- Guards twisting signal and power cores, a bundle of about 10 mm, where they pass through a robot's hollow reducer. It also keeps the gear oil away from them.
- Depths count from the reducer's output face.
- Output carrier, which turns the part with it: a 56.4 recess 4 deep, then a 52 bore to depth 26.
- Input shaft: 52.4 bore, turning round the part at up to 1,500 rpm.
- Fixed lip seal: 50 bore, from depth 108 to 116.
- Fixed cable tube: begins at depth 127 and must not be touched.
- The output turns 300° each way at up to 150°/s.
- Quantity: 300 a year.

One end must grip the carrier and the other must run in a seal, with a faster shaft between them. So the outside has two diameters. The grip is 52.07, a 0.07 interference in the carrier, and the rest is 50. That slides through the bore at assembly and clears the input shaft by 1.2 all round.

A 56 mm collar, 4 thick, sets the depth and lies flush in the recess. The length of 124 carries the pipe 8 past the seal and stops 3 short of the cable tube.

The free end has to enter the seal without folding its lip, or oil would reach the cores. A chamfer of 0.7 would narrow it only to 48.6, where DIN 3760 asks for 46.4 on a 50 shaft. So the chamfer runs from 50 down to 46.4 over the last 5 mm, which still starts 3 past the seal and leaves 0.7 of wall at the mouth.

A 4 mm wall leaves a 42 mm bore. Both mouths are flared, to 46 and 45, so the cores don't bend over a sharp edge.

The seal's lip sees only 0.065 m/s, so C45 needs no hardening. Where the lip runs, the pipe is plunge-ground to Ra 0.2 to 0.8, as the spiral that turning leaves can carry oil past the lip. The pipe is turned from thick tube, which saves drilling out the bore.

The model, in CadQuery:

```python
"""Cable pipe 4."""

import cadquery as cq

PIPE = {1: 100, 4: 50, 5: 36}
PIPE_LENGTH, PIPE_WALL, PIPE_GRIP, PIPE_COLLAR = {1: 174, 4: 124, 5: 132}, {1: 5, 4: 4, 5: 3}, 26, 4
PIPE_FIT = {1: 0.08, 4: 0.07, 5: 0.06}  # interference in the carrier
PIPE_LEAD_IN = {4: (1.8, 5)}  # DIN 3760, 50 down to 46.4: the free end's chamfer, off the radius and along the pipe


def pipe_profile(axis):
    """Outside from the collar to the free end, then the bore back, with both mouths eased for the cables."""
    r, length = PIPE[axis] / 2, PIPE_LENGTH[axis]
    narrower, cone = PIPE_LEAD_IN.get(axis, (0.7, 2))
    bore, grip = r - PIPE_WALL[axis], r + 1 + PIPE_FIT[axis] / 2
    return ([(r + 3, 0), (r + 3, PIPE_COLLAR), (grip, PIPE_COLLAR), (grip, PIPE_GRIP - 3), (r, PIPE_GRIP), (r, length - cone), (r - narrower, length)],
            [(bore + 1.5, length), (bore, length - 3), (bore, 3), (bore + 2, 0)])


axis = 4
outside, inside = pipe_profile(axis)

# plunge-ground to Ra 0.2 to 0.8 where the seal's lip runs, from 108 to 116
pipe = cq.Workplane("XZ").polyline(outside + inside).close().revolve(360, (0, 0, 0), (0, 1, 0))

result = pipe
```
